At the robot's rear, three contactors and a loudspeaker need a shelf on two posts. We build 150 robots a year.

Zero is midway between the posts, which stand at ±105 mm across the robot and have M6 threads in their tops. Positions are given across, positive toward the robot's right, then toward the rear.

- Contactors, 60 mm across by 50 and 330 g each: at (-190, 3), (-102, 3) and (86, 3), with M4 screws 36 mm either side of centre, across the robot.
- Loudspeaker, 64 x 64 mm, 140 g: at (184, -12), with M4 screws 38 mm either side, likewise.

The units sit flat on the shelf and are screwed from above; nobody can hold a nut below. The outer shell is 38 mm to the rear. A tilting rocker comes within 62 mm on the other side.

Two contactors stand right over the posts, so the post screws must vanish below the surface. And since no nut can be held underneath, the shelf has to carry the M4 threads. Both points set the thickness: 6 mm gives 1.5 diameters of M4 thread, and takes the countersink of an M6 screw with 2.6 mm left under it.

The units weigh little more than a kilogram together, so aluminium 5052 is strong enough. The blank is laser-cut, tapped and countersunk, with no bends.

It measures 472 x 86 mm with 6 mm corner radii. The length covers the outermost screws, at -226 and +222. Across, it reaches 31 mm toward the shell and 55 mm toward the rocker, which leaves 7 mm on each side. Eight M4 threads follow the units' own patterns, and two countersunk holes fit the posts.

The model, in CadQuery:

```python
"""Power tray.

The origin is the robot's centre in plan, at the height of the shelf's underside. x points to the rear,
y to the robot's right and z up; the point midway between the posts is at x = 545, y = 0.
"""

import cadquery as cq

EAR = 6
END_TRAY_X = 533
END_TRAY = (86, 472, 6)
POST_AT = (545, 105)
POWER_X = 548
STUD_PITCH = 30
BAR_SPAN = 58
CONTACTOR, MAIN_Y, CHARGER_Y, SPEAKER_Y, SPEAKER = (50, 60, 44), -102, 86, 184, (64, 64, 32)
CONTACTORS_Y = [MAIN_Y, MAIN_Y - STUD_PITCH - BAR_SPAN, CHARGER_Y]
CLEAR = {3: 3.4, 4: 4.5, 5: 5.5, 6: 6.6, 8: 9, 10: 11, 12: 13.5}
SUNK_HEAD = 2.24  # ISO 10642, times the thread


def moved_by(points, at):
    return [(at[0] + x, at[1] + y) for x, y in points]


def both_y(points):
    return [*points, *[(x, -y) for x, y in reversed(points)]]


POST_HOLES = both_y([POST_AT])


def ears(length, at=(0, 0)):
    return moved_by(both_y([(0, length / 2 + EAR)]), at)


POWER_UNIT_HOLES = [p for y in CONTACTORS_Y for p in ears(CONTACTOR[1], (POWER_X, y))] + ears(SPEAKER[1], (END_TRAY_X, SPEAKER_Y))
threads = POWER_UNIT_HOLES

tray = (
    cq.Workplane("XY")
    .center(END_TRAY_X, 0)
    .rect(*END_TRAY[:2])
    .extrude(END_TRAY[2])
    .edges("|Z")
    .fillet(6)
    # Clearance holes, countersunk for ISO 10642.
    .faces(">Z")
    .workplane(origin=(0, 0, 0))
    .pushPoints(POST_HOLES)
    .cskHole(CLEAR[6], 6 * SUNK_HEAD, 90)
    .faces(">Z")
    .workplane(origin=(0, 0, 0))
    .pushPoints(threads)
    .hole(4)
)

result = tray
```
